Each driving wheel of a 40 kg outdoor robot carries a solid 10-inch tyre, and this part is the rim's outboard flange, which a dealer takes off to change the tyre with the wheel still on the robot. Measured outward from the rim's shoulder, the rim is threaded M158 × 1 from 1.5 mm to its end at 6 mm; the shoulder's flat face runs from 156.4 mm, the bottom of the thread's relief groove, to 160 mm diameter, the tyre's seat is 161 mm across, and the tyre's side lies in the shoulder's plane, with its flank passing over the flange at 171 mm diameter. In a skid the tyre pushes outward with up to 400 N, in rain and grit; we need 400 a year.

The tyre needs a wall on its outboard side that comes away without touching the hub. A ring turned from 6061 and threaded M158 × 1 right through does that: it screws up against the rim's shoulder and ends flush with the rim, 6 mm out.

Its outside is 170 mm, just inside the tyre's 171, so it stands 4.5 mm above the seat. The skid load is small for the thread: 400 N over π × 158 × 4.5 × 0.5 mm is 0.4 MPa.

Two blind holes, 2.5 mm across and 3 mm deep, lie opposite each other on a 163 mm circle for a pin spanner. That is the middle of the 5 mm front face, with 1.25 mm left on either side. The outer edge has a 1 mm chamfer. Its tightness against the shoulder is not enough to keep it from turning. Pressed on by the skid's 400 N, the tyre can drag it round with 400 N × 0.8 × 0.083 m = 27 N m, either way, and a ring so short and stiff goes slack once its faces bed in by a few thousandths of a millimetre. So each time it goes on, it must be tightened to 60 N m, which is 370 N on each pin of the spanner, with one drop of low-strength thread lock on the clean thread. The wheel's brake slips at 10 N m, so the wheel must be held by its spokes meanwhile, and again when the ring is undone. Once the ring is slack, the drop alone holds it: over some 50 mm of the thread it takes 50 mm × 4.5 mm × 3 MPa × 0.079 m = 53 N m, twice the tyre's drag. To undo a ring that is still tight takes both, 60 + 53 = 113 N m, or 690 N on each pin. That presses the hole's side with 690 N / (2.5 × 3 mm) = 92 MPa, which 6061-T6 bears, but it bends the pin with 690 N × 1.5 mm / 1.53 mm³ = 675 MPa, so the spanner's pins must be of hardened steel. No more than a drop: all round the thread, at about 3 MPa, it would take 2230 mm² × 3 MPa × 0.079 m = 530 N m to undo, over 3 kN on each pin.

The part in CadQuery (millimetres):

```python
"""Rim ring. Screwed on against the rim's shoulder at 60 N m, with one drop of low-strength thread lock; a pin spanner takes it off to change the tyre."""

import math
import cadquery as cq


def sin(degrees):
    return math.sin(math.radians(degrees))


def cos(degrees):
    return math.cos(math.radians(degrees))


def tan(degrees):
    return math.tan(math.radians(degrees))


def circle_of(diameter, count, first=0):
    """Evenly spaced points on a pitch circle."""
    return [(diameter / 2 * cos(first + 360 * k / count), diameter / 2 * sin(first + 360 * k / count)) for k in range(count)]


def turned(profile):
    """Revolves a closed profile of (diameter, z) about z."""
    return (
        cq.Workplane("XZ")
        .polyline([(d / 2, z) for d, z in profile])
        .close()
        .revolve(360, (0, 0, 0), (0, 1, 0))
    )


def drilled(d, depth):
    """A blind hole down from z = 0 with a drill's point."""
    return turned([(0, 0), (d, 0), (d, -depth), (0, -depth - d / 2 / tan(59))])


FLANGE_D = 170
FLANGE_T = 5
RIM_STEP = 158
SPANNER_HOLES, SPANNER_HOLE = circle_of(163, 2), (2.5, 3)
RIM_RING = [(RIM_STEP, 0), (FLANGE_D, 0), (FLANGE_D, FLANGE_T), (FLANGE_D - 2, FLANGE_T + 1), (RIM_STEP, FLANGE_T + 1)]

rim_ring = turned(RIM_RING)
for x, y in SPANNER_HOLES:
    rim_ring = rim_ring.cut(drilled(*SPANNER_HOLE).translate((x, y, FLANGE_T + 1)))

result = rim_ring
```
